A sheet-metal guard runs along the front of an overhead beam, and is held only at its two ends. This piece closes the left end and hangs the guard from the beam.

Datum: the guard's top front edge; distances run backwards and down.

- Guard: 1.9 mm sheet, 171 mm high here, about 7 kg in all. Its face stops 30 mm short of the assembly's left end, and is welded to this piece.
- Beam end plate: 119 mm square, centred 309.5 mm back and 62 mm down, with four M6 threads at 70 × 70 mm.
- A cable trough behind the beam, 373 to 447 mm back and 47 to 125 mm down, should be mostly covered.
- No sharp corners, as people reach up here.
- Workshop air with coolant mist. 120 a year.

Half the guard's weight, about 35 N, hangs 309 mm in front of the beam's centre. That is 11 N m, or about 55 N on each of the four screws, so a folded sheet is enough. I take 3 mm DC01 rather than the guard's 1.9 mm, because this piece is the bracket as well as the cover.

One bend makes the front corner. Its 30 mm flange meets the guard's face flush and is welded there. The side lies flat on the beam's end plate, with four 6.6 mm holes for button-head screws.

The side is 171 mm high at the front and steps up to 127 mm behind, just below the beam's underside. It runs back to 430 mm over the trough, and to 443 mm along the top. A notch 22 mm high is cut into the rear edge. The side's rear and lower corners are rounded. Laser and press brake need no tooling at this volume. The laser leaves the edges square, as they are drawn, so they are broken 0.3 mm by hand with a flap disc before coating. Powder coat follows welding.

The part in build123d (millimetres):

```python
"""Left cap."""

from build123d import *

X = Vector(1, 0, 0)
Z = Vector(0, 0, 1)
CUT = Mode.SUBTRACT
GA11 = 3.04
INCH = 25.4
BEND_R = 3
CLEAR = {3: 3.4, 4: 4.5, 5: 5.5, 6: 6.6, 8: 9, 10: 11, 12: 13.5}
COLUMN = 3.5 * INCH
COLUMN_Y = COLUMN / 2
BEAM_Z = 1952
END_SCREWS = 70
GUARD_Y = -265
GUARD_TOP = 2014
GUARD_H = 171
GUARD_FLANGE = 30


def seats(points, out):
    """A place at each point, with its z toward out."""
    return [Plane(p, z_dir=out).location for p in points]


def bosses(points, way, d, length, mode=Mode.ADD):
    with Locations(*seats(points, way)):
        Cylinder(d / 2, length, align=(Align.CENTER, Align.CENTER, Align.MIN), mode=mode)


def holes(points, way, d, depth):
    bosses(points, way, d, depth, CUT)


def corners(pitch_x, pitch_y, z=0):
    return [(i * pitch_x / 2, j * pitch_y / 2, z) for i in (-1, 1) for j in (-1, 1)]


def outline(plane, points):
    """A closed sketch through points; a third number is that corner's radius."""
    with BuildSketch(plane) as sketch:
        Polygon(*[p[:2] for p in points], align=None)
        for u, v, r in (p for p in points if len(p) == 3):
            fillet(sketch.vertices().sort_by_distance((u, v, 0))[0], r)
    return sketch.sketch


def folded(plane, points, t, r=BEND_R):
    """The section of a sheet with square bends: one face runs through the points, the metal lies to its left."""
    path = [Vector(p) for p in points]
    lefts = [Z.cross(b - a).normalized() * t for a, b in zip(path, path[1:])]
    near, far = [points[0]], [tuple(path[0] + lefts[0])[:2]]
    for p, before, after in zip(path[1:], lefts, lefts[1:]):
        radii = (r + t, r) if before.cross(after).Z > 0 else (r, r + t)
        near.append((p.X, p.Y, radii[0]))
        far.append((*tuple(p + before + after)[:2], radii[1]))
    return outline(plane, near + [points[-1], tuple(path[-1] + lefts[-1])[:2]] + far[::-1])


side = -1
rear_outline = [(178, 0, 2), (178, -24, 2), (115, -24, 2), (115, -46, 2), (165, -46, 2), (165, -127, 2), (-16, -127, 4), (-24, -156, 10), (-87, -GUARD_H, 10)]
height = GUARD_H

with BuildPart() as part:
    plane = Plane(origin=(0, 0, 0), x_dir=X * side, z_dir=Z * side)
    extrude(folded(plane, [(-GUARD_FLANGE, 0), (0, 0), (0, 20)], GA11), height, dir=-Z)
    extrude(outline(Plane.YZ, [(20, 0), *[(p[0] - GUARD_Y, *p[1:]) for p in rear_outline], (20, -height)]), GA11, dir=-X * side)
    holes([(0, COLUMN_Y - GUARD_Y + y, BEAM_Z - GUARD_TOP + z) for y, z, _ in corners(END_SCREWS, END_SCREWS)], -X * side, CLEAR[6], GA11)

result = part.part
```
